When a converter's front handle is unlocked, something must push it out far enough for a finger to get behind it. This spring does that, a few times in each converter's life; 200,000 are needed a year.

Datum: the centre of a 2 mm screw, on the front face of the steel plate it enters from behind.

- A plastic boss, 4.4 across, clamps the spring against the plate there.
- The handle's rear rib runs past 32 to 37 mm to the right of the screw and 3.9 to 5.4 above it. Shut, it lies 1 mm forward of the plate.
- Push it forward 3 mm, with at least 3 N at the start and 1 N at the end.
- The bezel's wall runs along 4.5 below the screw.
- A hook of the bezel passes under the spring 19 to 24 mm to the right of the screw. Its top is 3.3 below the screw.
- One screw only, so the spring must not turn on it.

There is 1 mm of depth with the handle shut, which rules out a coil. A flat leaf fits: stainless 301, 0.46 thick and 5.6 wide, stamped in a progressive die.

About 32 mm of it is free between boss and rib. Set so that the shut handle bends it 5 mm, it pushes with 3 x 190,000 x 0.0454 x 5 / 32³ = 4 N. After 3 mm of travel, 1.6 N is left. The stress at the root is 4 x 32 / 0.197 = 650 MPa, which hard-rolled 301 bears.

The shut handle holds the leaf's tip within 1 mm of the plate. Stamped to lie there, bent only 1° at the root, it would just touch the rib and not push at all. So the die bends it 10°, and the free tip stands 6 mm forward of the plate, 5 more than the shut handle leaves it. The model draws this free shape.

The rib lies higher than the screw, so a finger 4 wide rises 2.6 from the leaf's tip to reach it. At the other end the foot is widened downward until it lies 0.2 from the bezel's wall, and that keeps the leaf from turning up by more than 2° on its single screw. Downward the foot has too much play to keep the finger on the rib. There the bezel's hook, 0.5 under the leaf, stops it at 1.3°: the finger has then dropped 0.8 and still overlaps the rib by 0.7.

The model, in CadQuery:

```python
"""Kick spring, drawn free, as the die leaves it: bent 10 degrees at the root.

x runs to the rear from the plate's front face, y to the left and z up. The screw's centre is at (0, 83, 5.8).
"""

import math

import cadquery as cq

HEIGHT = 40.8
MID_Z = HEIGHT / 2
SINK = 0.55
HEAD = {2: 3.5, 2.5: 4.7, 3: 5.5}
BEZEL_T = 5.5
WALL = 1.5
FACE = -BEZEL_T
BOSSES = [(y, MID_Z + k * h) for y, h in ((6.5, 11), (83, 14.6)) for k in (1, -1)]
DOOR_BACK = FACE - 0.1
RIB_H = 4.6
KICK_T = 0.46
KICK_R = 2
KICK_W = 5.6
KICK_ROOT = 78.5
KICK_TIP = 47  # about 46.5 once the shut handle presses the leaf back
KICK_END = 89
KICK_FINGER = (4, 2.6)
KICK_PRELOAD = 5  # the shut handle presses the free tip back this far
KICK_LIFT = KICK_PRELOAD - DOOR_BACK - RIB_H - KICK_T
KICK_Z = BOSSES[-1][1]
KICK_PLAN = [(KICK_END, KICK_Z + KICK_W / 2), (KICK_TIP + KICK_FINGER[0], KICK_Z + KICK_W / 2), (KICK_TIP + KICK_FINGER[0], KICK_Z + KICK_W / 2 + KICK_FINGER[1]),
             (KICK_TIP, KICK_Z + KICK_W / 2 + KICK_FINGER[1]), (KICK_TIP, KICK_Z - KICK_W / 2), (KICK_ROOT + 1, KICK_Z - KICK_W / 2),
             (KICK_ROOT + 1, WALL), (KICK_END, WALL)]  # its foot lies along the bezel's wall, which limits how far it turns

KICK_ANGLE = math.atan2(KICK_LIFT, KICK_ROOT - KICK_TIP)
BEND_Y = KICK_ROOT + (KICK_R + KICK_T / 2) * math.tan(KICK_ANGLE / 2)


def on_bend(radius, angle):
    """A point of the bend, by its radius and the angle turned from the foot."""
    return (-KICK_T - KICK_R + radius * math.cos(angle), BEND_Y - radius * math.sin(angle))


def at_tip(side):
    """A corner of the strip's square-cut tip, side being 1 or -1."""
    return (-KICK_T / 2 - KICK_LIFT + side * KICK_T / 2 * math.cos(KICK_ANGLE),
            KICK_TIP - side * KICK_T / 2 * math.sin(KICK_ANGLE))


plan = (
    cq.Workplane("YZ")
    .polyline(KICK_PLAN).close()
    .moveTo(*BOSSES[-1]).circle(HEAD[2] / 2 - SINK)
    .extrude(2 * FACE)  # reaches past the free tip; once fitted, the leaf stops at the bezel's front wall
)

spring = (
    cq.Workplane("XY")
    .moveTo(0, KICK_END)
    .lineTo(0, BEND_Y)
    .threePointArc(on_bend(KICK_R + KICK_T, KICK_ANGLE / 2), on_bend(KICK_R + KICK_T, KICK_ANGLE))
    .lineTo(*at_tip(1))
    .lineTo(*at_tip(-1))
    .lineTo(*on_bend(KICK_R, KICK_ANGLE))
    .threePointArc(on_bend(KICK_R, KICK_ANGLE / 2), (-KICK_T, BEND_Y))
    .lineTo(-KICK_T, KICK_END)
    .close()
    .extrude(MID_Z)
    .intersect(plan)
)

result = spring
```
